- Carries 16 A from a solar panel's connector into one lead of a microinverter.
- Datum: a shoulder inside the plastic connector body, facing the lead. The pin stops against it.
- Ahead of the shoulder: a 4.1 mm hole, then the panel's contact tube. This takes a 4 mm pin, grips it hardest at 8.4 mm and has its floor at 12.8 mm.
- Behind the shoulder: a 7.14 mm seat, 2 mm long, that widens to an 8.9 mm bore.
- A toothed ring with a 5.9 mm hole comes up along the lead and locks the pin from behind, 2.5 mm from the shoulder.
- Lead: 4 mm² of stranded copper, to be joined without solder.
- Worst pull: 80 N towards the lead, if the cable gland gives no help.
- Damp outdoor air, -40 to 65 °C.
- Two per unit make 600,000 a year.

Current and volume point to copper ETP, cold headed from 4.6 mm wire and tinned against corrosion. The shape has no undercut. The collar takes 6.1 mm of wire, 1.3 diameters, so one blow can upset it.

The pin is 4 mm across and carries 16 A / 12.6 mm² = 1.3 A/mm². It is 11.5 mm long: its full diameter runs 2.1 mm past the tightest point of the panel's contact, and its tip stays 1.3 mm off the floor. The last millimetre tapers to 2.4 mm to find the tube.

The collar is 7.2 x 2.5 mm. It presses into the 7.14 mm seat, and the ring bears on its back: 80 N / 13.4 mm² = 6 MPa.

Behind it, a crimp barrel 7 mm long with a 3 mm bore takes the strands. Its wall has 9.5 mm² of copper, over twice the lead's section. At 4.6 mm outside it passes through the locking ring.

CAD program (CadQuery, mm):

```python
"""PV pin."""

import cadquery as cq

PIN_D = 4
COLLAR_D = 7.2
CRIMP_D = 4.6
CRIMP_BORE = 3
CRIMP_L = 7
COLLAR_L = 2.5
PIN_L = 11.5
TUBE_DEPTH = 9


def contact_profile(d, length, bore=0):
    """(diameter, z) corners of a PV contact: crimp barrel, collar, and from z = 0 the pin or the tube."""
    front = [(d, length), (bore, length), (bore, length - TUBE_DEPTH), (0, length - TUBE_DEPTH)] if bore else [(d, length - 1), (d - 1.6, length), (0, length)]
    back = -COLLAR_L - CRIMP_L
    return [(0, -COLLAR_L), (CRIMP_BORE, -COLLAR_L), (CRIMP_BORE, back), (CRIMP_D, back), (CRIMP_D, -COLLAR_L), (COLLAR_D, -COLLAR_L), (COLLAR_D, 0), (d, 0), *front]


PV_PIN = contact_profile(PIN_D, PIN_L)

result = (
    cq.Workplane("XZ")
    .polyline([(d / 2, z) for d, z in PV_PIN])
    .close()
    .revolve(360, (0, 0, 0), (0, 1, 0))
)
```
